A welding robot bolts down on the steel saddle of a linear track, and needs four raised spots in one plane under the corners of its foot. From the foot's centre, each corner has an M16 screw 125 mm along and 180 mm across, which enters a thread in the saddle, and a hole for a 10 mm dowel 125 mm along and 100 mm across. The robot has two such dowels, which take either diagonal. The saddle may be bowed by 1.5 mm after welding. A hole of 75 mm radius lies at the centre, and oil lines pass 226 mm out to either side. One corner is pressed with up to 5.8 kN or lifted with 3.3 kN. The yearly need is 480.

Facing four small spots is quicker than facing a whole bowed saddle. Each pad is laser-cut from 8 mm S235, which welds easily to the saddle, and all four are then milled in one set-up to 5 mm. The 3 mm of stock covers the 1.5 mm bow.

A pad is 110 x 150 mm, so that one piece surrounds both screw and dowel. It runs from 60 to 210 mm across, clear of the centre hole and the oil lines. Over that area 5.8 kN is only 0.35 MPa.

The screw's hole is 17.5 mm, since the thread is in the saddle. The dowel's hole is 10 mm, reamed through pad and saddle together after welding, with a 0.5 mm countersink to lead the pin in. The top edges are broken, and the face stays bare so that no paint spoils the plane.

The model, in build123d:

```python
"""Robot pad. The origin is the middle of its underside, 125 along and 135 across from the foot's centre; +Y points across, away from that centre."""

from build123d import *

CLEAR = {4: 4.5, 5: 5.5, 6: 6.6, 8: 9, 10: 11, 12: 13.5, 16: 17.5, 20: 22}
EDGE_BREAK = 0.3  # x 45 degrees, on the cut edges that a hand meets
PAD_L = 110
PAD_W = 150
PAD_T = 5
PAD_R = 12
PAD_HOLE_Y = 45
ROBOT_PIN_D, PAD_PIN_Y = 10, -35  # H7; the robot's two ISO 8734 dowels take either diagonal

with BuildPart() as pad:
    with BuildSketch():
        RectangleRounded(PAD_L, PAD_W, PAD_R)
        with Locations((0, PAD_HOLE_Y)):
            Circle(CLEAR[16] / 2, mode=Mode.SUBTRACT)
    extrude(amount=PAD_T)
    chamfer(pad.edges().group_by(Axis.Z)[-1], EDGE_BREAK)
    with Locations((0, PAD_PIN_Y, PAD_T)):
        CounterSinkHole(ROBOT_PIN_D / 2, ROBOT_PIN_D / 2 + 0.5, counter_sink_angle=90)

result = pad.part
```
